- Rear leg of a foot pedal's base. It also limits the tread's swing both ways.
- Datum: the hinge pin, 28 above the floor. Distances run rearward along the resting tread, which rises at 20°; depths are square to it.
- Base deck: 220 wide, 3 thick, top face 55 deep, ending at 182. A notch in its end at mid-width, 12 wide and 14 long, lets the screw named below pass. This leg is welded to its end and reaches the floor.
- Tread: wider than the deck, underside 1.5 deep at rest. It must stop after 8° of swing.
- An M6 screw in the tread's rear flange points forward past this leg, at mid-width and 36 deep at rest. It must hold the tread down against its springs, and travels about 26 with it.
- Load: a person standing on the tread, 1000 N.
- Floor grit and boots. Yearly number: 150.

One plate can be leg, lower stop and upper stop, so nothing needs adjusting. It is S235, 3 thick and laser-cut, because both stop heights then come from one accurate outline.

It stands square to the deck, as wide as the deck at 220. At 8° the tread's underside is 27.5 deep here, so that is where the top edge lies. The tread lands on the whole width, but at 8° it meets the rear edge alone: 1000 N is 4.7 N/mm there, which a flat 0.02 wide carries at 235 MPa. In the leg's section of 220 x 3 it is 1.5 MPa of plain compression. The leg also leans 20° from upright, so on a smooth floor 342 N push across its foot, 38 below the deck, and bend it: about 40 MPa in all, against 235. The bottom edge is 96 deep, where the floor is.

The screw runs in an upright slot 7 wide and 36 long. At rest it bears against the slot's upper end, under 5.5 of metal, which is plenty for light springs. When the tread is down, about 4 of slot remains below the screw, so the top edge always stops the tread first. The top corners are rounded to 3.

CAD program (FreeCAD, mm):

```python
"""Pedal stop.

x runs across from mid-width, y up from the deck's top face (55 deep),
and z forward from the leg's rear face (185 from the hinge pin).
"""

from math import cos, radians, tan

import FreeCAD as App
import Part
from FreeCAD import Vector

THIN = 1.5
THICK = 3
PEDAL_RAKE = 20
PEDAL_TRAVEL = 8
PEDAL_PIN = (24, 28)
PEDAL_BASE_W = 220
PEDAL_DECK = 55
PEDAL_POST_Y = 185
PEDAL_STOP_Z = -36
M6 = (6, 1)


def oblong(w, h, y, z):
    """A face with round ends, w wide and h high, centred at (0, y, z)."""
    r = w / 2
    low, high = y - h / 2 + r, y + h / 2 - r
    return Part.Face(Part.Wire([
        Part.LineSegment(Vector(r, low, z), Vector(r, high, z)).toShape(),
        Part.Arc(Vector(r, high, z), Vector(0, high + r, z), Vector(-r, high, z)).toShape(),
        Part.LineSegment(Vector(-r, high, z), Vector(-r, low, z)).toShape(),
        Part.Arc(Vector(-r, low, z), Vector(0, low - r, z), Vector(r, low, z)).toShape(),
    ]))


def trodden(y):
    """The height of the trodden tread's underside above the base's deck, at y from the hinge."""
    return PEDAL_DECK - THIN / cos(radians(PEDAL_TRAVEL)) - y * tan(radians(PEDAL_TRAVEL))


half, top, slot = PEDAL_BASE_W / 2, trodden(PEDAL_POST_Y), 36
foot = PEDAL_DECK - PEDAL_PIN[1] / cos(radians(PEDAL_RAKE)) - (PEDAL_POST_Y - THICK) * tan(radians(PEDAL_RAKE))

plate = Part.makeBox(PEDAL_BASE_W, top - foot, THICK, Vector(-half, foot, 0))
corners = [e for e in plate.Edges
           if abs(e.CenterOfMass.x) > half - 0.01 and e.CenterOfMass.y > top - 0.01]
plate = plate.makeFillet(3, corners)

slot_y = PEDAL_DECK + PEDAL_STOP_Z + (M6[0] - slot) / 2
result = plate.cut(oblong(7, slot, slot_y, -1).extrude(Vector(0, 0, THICK + 2)))
Part.show(result)
```
